Where a robot arm begins, its first actuator has to be held in the chest. Design that holder; ten a year.

Zero is the joint's plane, positive toward the chest. The actuator's fixed half is 74.5 mm across as far as 16 mm, then 56 mm as far as 30 mm, where a flat cable leaves its centre. It has six M3 threads round its rim, pointing outward, 7 mm from zero. The chest frame's face is at 40 mm: a 12 mm plate with a 24 mm bore and four 5.5 mm holes on a 40 mm circle.

The turning half of the joint is 84 mm across and comes to within 2.5 mm of zero on its side. Keep the same gap and look. The chest cover's opening is 88 mm; its wall stands round the turning half, 13 to 16 mm from zero. A loaded arm puts about 45 N m of bending and 30 N m of torque through the holder.

The shape is round and deep, so I turn it from 6061 bar: a cup 84 mm across, from 2.5 to 40 mm. It matches the moving half, which clears the cover's opening by 2 mm all round; the cup itself ends 15.5 mm inside the cover's wall.

The seat is bored to 74.56 mm and ends in a shoulder at 16 mm, so the actuator has a definite depth. The bending goes through this seat. Six countersunk M3 screws carry the torque, at 30 / (6 x 0.037) = 135 N each, through a wall of 4.7 mm that takes the whole head.

Behind it a 58 mm bore clears the actuator's step and stops 1 mm past its end. That leaves a 9 mm floor with four M5 threads. Counted on two rows of screws 28 mm apart, 45 N m pull with about 800 N on each screw. A 4 mm spigot centres the cup in the frame, and an 18 mm bore lets the cable through. The threads are tapped on the mill, and the rim is countersunk in a jig.

The model, in OpenSCAD:

```openscad
// Shoulder socket.

$fn = 96;
eps = 0.01;

WAIST_Y = 78;
ROOT_Y = 124;
UPRIGHT_T = 12;
SOCKET_CIRCLE = 20;

// The large arm actuator, and the shells that are screwed to it.
seat = 74.5;  // diameter of the actuator
seat_l = 16;  // length of each half at that diameter
step = 56;
half_l = 30;
shell_r = 42;  // outside of the shells
screws = 6;  // on each side of the joint
screw = 3;
screw_z = 7;

SHELL_GAP = 2.5;
SCREW_CLEARANCE = 3.4;
SOCKET_SCREW = 5;
SLIP = 0.04;

SOCKET_PILOT = 24;
SOCKET_L = ROOT_Y - WAIST_Y - UPRIGHT_T / 2;

function xy(p) = [p[0], p[1]];
function toward(p, q, distance) = p + distance * (q - p) / norm(q - p);

// The points of a profile of [r, z] and [r, z, chamfer].
function chamfered(profile) = let (n = len(profile)) [
    for (i = [0 : n - 1])
        let (p = profile[i], before = profile[(i + n - 1) % n], after = profile[(i + 1) % n])
        for (q = len(p) > 2 ? [before, after] : [p])
            len(p) > 2 ? toward(xy(p), xy(q), p[2]) : xy(p)
];

// Places its children on a bolt circle.
module circle_of(r, count, z = 0, start = 0) {
    for (k = [0 : count - 1])
        rotate([0, 0, start + 360 * k / count])
            translate([r, 0, z])
                children();
}

// A countersunk hole, down from z = 0; the head lies 0.3 under the surface.
module countersunk(m, d, depth) {
    sink = 2.24 * m + 0.6;
    rotate_extrude()
        polygon([[0, 6], [sink / 2 + 0.15, 6], [sink / 2 + 0.15, 0.15],
                 [d / 2, d / 2 - sink / 2], [d / 2, -depth], [0, -depth]]);
}

// The radial screws on one side of a joint; z points away from the joint.
module shell_holes() {
    circle_of(shell_r, screws, screw_z, 180 / screws)
        rotate([0, 90, 0])
            countersunk(screw, SCREW_CLEARANCE, shell_r - seat / 2 + 0.3);
}

// A cup for an actuator's case, with a pilot behind; z points away from the joint.
module socket_body() {
    r = seat / 2 + 0.03;
    pilot_r = SOCKET_PILOT / 2 - SLIP;
    rotate_extrude($fn = 192)
        polygon(chamfered([
            [r, SHELL_GAP, 0.5],
            [shell_r, SHELL_GAP, 0.4],
            [shell_r, SOCKET_L, 0.5],
            [pilot_r, SOCKET_L],
            [pilot_r, SOCKET_L + 4, 0.5],
            [9, SOCKET_L + 4, 0.5],
            [9, half_l + 1, 0.5],
            [step / 2 + 1, half_l + 1],
            [step / 2 + 1, seat_l, 0.5],
            [r, seat_l]
        ]));
}

module socket_holes() {
    depth = SOCKET_L - half_l - 1;
    circle_of(SOCKET_CIRCLE, 4, SOCKET_L - depth - eps, 45)
        cylinder(d = SOCKET_SCREW, h = depth + 2 * eps);
    shell_holes();
}

difference() {
    socket_body();
    socket_holes();
}
```
